This half of an oil-filled travel gearbox meets the left half at x = 0; 300 are needed a year. In mm from the axle (y, z), it locates the axle housing's 72 mm spigot at (0, 0), flange face at x = 112 with four M10 screws on a 96 mm circle, a pressed 64 mm brake ring at (90.1, 47.9), and 47 × 14 ball bearings at (161.8, 110.2), (199.3, 180.9) and (199.3, 260.9), ring and bearings seated from x = 91, around gears of 79.5, 76.3, 61.3, 61.3 and 41.3 radius in that order. Rods slide through it, 20 mm at (72.9, 136.2) and (20.1, 104.5), 16 mm with spring detents at x = 115 at (123.7, 191.8), (198.9, 332.9) and (239.3, 320.8), and a 22 mm shaft at (241, 400); the final gears load it with 8.5 kN, and a frame stay meets it at (150, 70), x = 140, with an M12 bolt. Seals or caps 4 mm deep close the rods' holes, 26 mm wide on the 20 mm rods, 22 mm on the 16 mm rods and 28 mm on the shaft. The two oil plugs are M16 × 1.5 with 24 mm seals, the breather M10.

So many bores at odd places call for a casting. Grey iron in sand needs only a pattern and a core, damps gear noise and bores well.

The room is a line drawn taut round the shafts. At the joint it leaves about 7 to 9 mm beyond the four large gears, and the wall is 8 mm. Inside and outside taper by 1.5° so that pattern and core draw.

Bosses thicken the wall only at the seats. Most end at x = 112; those for the 16 mm rods reach 127, to hold the detents' M8 threads at 115. Spot faces at 93.5 stop collars on these rods, so the gears' travel ends on iron.

The joint flange is 14 thick, with twelve holes for M8 screws and two 8 mm dowels. Flange, bearing seats and rod bores are machined in one set-up, which keeps these shafts square to the joint; the axle's bore follows in a second. Two plugs and a breather have threads of their own. On the cast skin at x = 100 the plugs' 24 mm seals would have no true seat, and the drain's would hang about 3.4 mm over the outer edge's 8 mm radius, so it could leak. Each plug hole therefore has a 25 mm spot face at x = 98.5. That is 0.5 mm below the lowest skin under it, at the drain's outer edge, and leaves 6.5 mm of wall, four turns of thread.

The part in build123d (millimetres):

```python
"""Right case. X and Y are the brief's y and z, from the axle; Z is its x, from the joint."""

import math
from build123d import *

SUB = Mode.SUBTRACT
FRAME_TUBE = (60, 60, 4.5)
RAIL_X = 170
RAIL_IN = RAIL_X - FRAME_TUBE[0] / 2
MODULE = 2.5
FINAL_MODULE = 3
FIRST = (17, 47)
SECOND = (22, 42)
LOW = (17, 47)
CENTRE = (17, 59)
FINAL = (17, 51)
REVERSE_TEETH = 21
CASE_IN, CASE_FLOOR, CASE_WALL, CASE_OUT, CASE_FLANGE, CASE_RIM = 91, 92, 8, 112, 14, 27
RAIL_D = 16
LONG_REACH = 90
SHORT_REACH = 72
DETENT_X = 115
STOP_FACE = (26, CASE_FLOOR + 1.5)
PLUG_FACE = (25, CASE_FLOOR + 6.5)  # the spot face under each plug's seal, below the rounded edge's skin at the drain
STEER_RAIL_D = 20
SELECTOR, SELECTOR_D = (241, 400), 22
B6204 = (20, 47, 14)
NJ205 = (25, 52, 15)
HK2016 = (20, 26, 16)


def polar(r, angle, centre=(0, 0)):
    return centre[0] + r * math.cos(math.radians(angle)), centre[1] + r * math.sin(math.radians(angle))


def heading(a, b):
    return math.degrees(math.atan2(b[1] - a[1], b[0] - a[0]))


def upright(wire):
    face = Face(wire)
    return face if face.normal_at().Z > 0 else -face


def loop_round(circles, grow=0):
    """The line drawn taut round circles (x, y, r), which are listed anticlockwise; one that bears on it from outside has a negative radius."""
    normals = [heading(a, b) - math.degrees(math.acos((a[2] - b[2]) / math.dist(a[:2], b[:2]))) for a, b in zip(circles, [*circles[1:], circles[0]])]
    edges = []
    for k, c in enumerate(circles):
        then, wrap = circles[(k + 1) % len(circles)], (normals[k] - normals[k - 1]) % 360 - 360 * (c[2] < 0)
        edges.append(Edge.make_three_point_arc(*(polar(c[2] + grow, normals[k] - wrap * f, c) for f in (1, 0.5, 0))))
        edges.append(Edge.make_line(polar(c[2] + grow, normals[k], c), polar(then[2] + grow, normals[k], then)))
    return Wire(edges)


def hull(*circles, grow=0):
    return upright(loop_round(circles, grow))


def prism(face, z0, z1, mode=Mode.ADD, plane=Plane.XY, taper=0):
    extrude(plane.offset(z0) * face, amount=abs(z1 - z0), dir=plane.z_dir * math.copysign(1, z1 - z0), taper=taper, mode=mode)


def rod(d, a, b, mode=Mode.ADD):
    add(Solid.make_cylinder(d / 2, math.dist(a, b), Plane(Vector(a), z_dir=Vector(b) - Vector(a))), mode=mode)


def rounds(d, points, z0, z1, mode=SUB):
    """Holes, or with Mode.ADD bosses, along Z."""
    add([Solid.make_cylinder(d / 2, abs(z1 - z0), Plane((p[0], p[1], min(z0, z1)))) for p in points], mode=mode)


def centres(module, pair):
    return module * sum(pair) / 2


V_AT = (0, 0)
IV_AT = polar(centres(FINAL_MODULE, FINAL), 28)
III_AT = polar(centres(MODULE, CENTRE), 41, IV_AT)
II_AT = polar(centres(MODULE, LOW), 62, III_AT)
I_AT = polar(centres(MODULE, FIRST), 90, II_AT)
NEAR, FAR, APART = centres(MODULE, (FIRST[0], REVERSE_TEETH)), centres(MODULE, (SECOND[1], REVERSE_TEETH)), centres(MODULE, FIRST)
REVERSE_AT = polar(NEAR, 270 - math.degrees(math.acos((NEAR ** 2 + APART ** 2 - FAR ** 2) / (2 * NEAR * APART))), I_AT)
GEAR_RAILS = [polar(SHORT_REACH, heading(I_AT, SELECTOR) + a, I_AT) for a in (17, -17)]  # first and reverse; second and third
RANGE_RAIL = polar(LONG_REACH, 115, III_AT)
STEER_RAILS = [polar(LONG_REACH, a, IV_AT) for a in (101, 141)]
DETENTS = [(*GEAR_RAILS[0], 160), (*GEAR_RAILS[1], -10), (*RANGE_RAIL, 140)]
RAILS_MID = tuple((a + b) / 2 for a, b in zip(*GEAR_RAILS))
FINGER_REACH = math.dist(SELECTOR, RAILS_MID)
GATE_D = 12
GATE_AT = polar(FINGER_REACH + 11.6, heading(SELECTOR, RAILS_MID), SELECTOR)
STAY_AT, VENT_AT, PLUGS = (150, 70), (150, 255), [(115, 150), polar(75, 250)]  # the plugs: oil level and filler, drain
RAIL_SEAL, STEER_SEAL, SELECTOR_SEAL, BRAKE_SEAL = (RAIL_D, 22, 4), (STEER_RAIL_D, 26, 4), (SELECTOR_D, 28, 4), (B6204[0], 35, 7)
CASE_SHAPE = [(*V_AT, 86), (*IV_AT, 83), (*III_AT, 70), (*II_AT, 68), (*SELECTOR, 30)]
CASE_BOLT_LINE = loop_round(CASE_SHAPE, 18)
CASE_BOLTS = [tuple(CASE_BOLT_LINE.position_at(k / 12))[:2] for k in range(12)]
CASE_DOWELS = [tuple(CASE_BOLT_LINE.position_at(k / 24))[:2] for k in (3, 15)]
HOUSING_BOLTS = [polar(48, 45 + 90 * k) for k in range(4)]
CARRIER_BOLTS = [polar(40, 30 + 120 * k) for k in range(3)]
BEARING_FLOOR, STEER_FLOOR, DETENT_BOSS, SEAL_BOSS, STAY_X = CASE_IN + B6204[2], CASE_IN + NJ205[2], 127, 116, RAIL_IN - 0.1
HOUSING_SPIGOT, CARRIER_SPIGOT, RING_SPIGOT, REVERSE_SEAT = 72, 54, 64, HK2016[0] - 0.03
BOSS_DRAFT = 0.07


def cone(at, r, z0, z1, mode=Mode.ADD):
    """A cast boss that has radius r at its foot z0."""
    add(Solid.make_cone(r, r - BOSS_DRAFT * abs(z1 - z0), abs(z1 - z0), Plane((at[0], at[1], z0), z_dir=(0, 0, z1 - z0))), mode=mode)


def travel_room(side):
    """The inside of a half, as its core shapes it."""
    with BuildPart() as room:
        prism(hull(*CASE_SHAPE, grow=0.1), -4 * side, side * CASE_FLOOR, taper=1.5)
        fillet(room.edges().group_by(Axis.Z)[0 if side < 0 else -1], 4)
    return room.part


def travel_casting(side, stock=0):
    """A half of the case, solid as the pattern shapes it, with stock on the faces that are machined."""
    outer = CASE_FLOOR + CASE_WALL
    with BuildPart() as half:
        prism(hull(*CASE_SHAPE, grow=CASE_WALL), 0, side * outer, taper=1.5)
        fillet(half.edges().group_by(Axis.Z)[0 if side < 0 else -1], 8)
        prism(hull(*CASE_SHAPE, grow=CASE_RIM + 0.026 * stock), -side * stock, side * CASE_FLANGE, taper=1.5)
        bosses = [(V_AT, 59, CASE_OUT + stock), (SELECTOR, 20, CASE_OUT), (STAY_AT, 18, STAY_X + stock), (IV_AT, 42, CASE_OUT), (III_AT, 32, SEAL_BOSS if side < 0 else CASE_OUT), *((at, 18, CASE_OUT) for at in STEER_RAILS)]
        if side < 0:
            bosses += [(I_AT, 53, CASE_OUT + stock), (II_AT, 38, CASE_OUT), (REVERSE_AT, 20, CASE_OUT - 1), (GATE_AT, 14, CASE_OUT - 1), *((at, 16, CASE_OUT) for at in (*GEAR_RAILS, RANGE_RAIL))]
        else:
            bosses += [(I_AT, 32, CASE_OUT), (II_AT, 32, CASE_OUT), (RANGE_RAIL, 25, DETENT_BOSS)]
            prism(hull(*((*at, 25) for at in GEAR_RAILS)), outer - 3, DETENT_BOSS, taper=math.degrees(math.atan(BOSS_DRAFT)))
        for at, r, top in bosses:
            cone(at, r, side * (outer - 3), side * top)
    return half.part


def seal_seats(side):
    """The counterbores that take a seal or a cap where a rail comes through: size, places, the boss's face."""
    return [(STEER_SEAL, STEER_RAILS, CASE_OUT), (RAIL_SEAL, [RANGE_RAIL, *GEAR_RAILS], CASE_OUT if side < 0 else DETENT_BOSS), (SELECTOR_SEAL, [SELECTOR], CASE_OUT)]


def ball_seats(side):
    """The shafts that run in a 6204 in this half."""
    return [II_AT, III_AT] if side < 0 else [I_AT, II_AT, III_AT]


side = 1

with BuildPart() as half:
    add(travel_casting(side))
    add(travel_room(side), mode=SUB)
    rounds(HOUSING_SPIGOT + 0.04, [V_AT], side * 85, side * CASE_OUT)
    rounds(B6204[1], ball_seats(side), side * 85, side * BEARING_FLOOR)
    rounds(RING_SPIGOT, [IV_AT], side * 85, side * STEER_FLOOR)
    rounds(40, ball_seats(side), side * CASE_IN, side * (BEARING_FLOOR + 1))
    rounds(44, [IV_AT], side * CASE_IN, side * (STEER_FLOOR + 1))
    rounds(STOP_FACE[0], [*GEAR_RAILS, RANGE_RAIL], side * 85, side * STOP_FACE[1])
    rounds(RAIL_D + 0.06, [*GEAR_RAILS, RANGE_RAIL], side * 85, side * DETENT_BOSS)
    rounds(STEER_RAIL_D + 0.06, STEER_RAILS, side * 85, side * CASE_OUT)
    rounds(SELECTOR_D + 0.06, [SELECTOR], side * 85, side * CASE_OUT)
    for size, points, face in seal_seats(side):
        rounds(size[1], points, side * (face - size[2]), side * face)
    rounds(10, HOUSING_BOLTS, side * 85, side * CASE_OUT)
    rounds(12, [STAY_AT], side * (STAY_X - 24), side * STAY_X)
    rounds(8, CASE_DOWELS, 0, side * CASE_FLANGE)
    rounds(8 if side < 0 else 9, CASE_BOLTS, 0, side * CASE_FLANGE)
    if side < 0:
        rounds(CARRIER_SPIGOT + 0.04, [I_AT], -85, -CASE_OUT)
        rounds(BRAKE_SEAL[1], [III_AT], -85, -SEAL_BOSS)
        rounds(8, [(I_AT[0] - u, I_AT[1] + v) for u, v in CARRIER_BOLTS], -85, -CASE_OUT)
        rounds(REVERSE_SEAT, [REVERSE_AT], -85, -CASE_OUT)
        rounds(GATE_D, [GATE_AT], -85, -CASE_OUT)
    else:
        rounds(16, PLUGS, 85, CASE_OUT)
        rounds(PLUG_FACE[0], PLUGS, PLUG_FACE[1], CASE_OUT)
        rounds(10, [VENT_AT], 85, CASE_OUT)
        for u, v, angle in DETENTS:
            rod(8, (u, v, DETENT_X), (*polar(26, angle, (u, v)), DETENT_X), SUB)

result = half.part
```
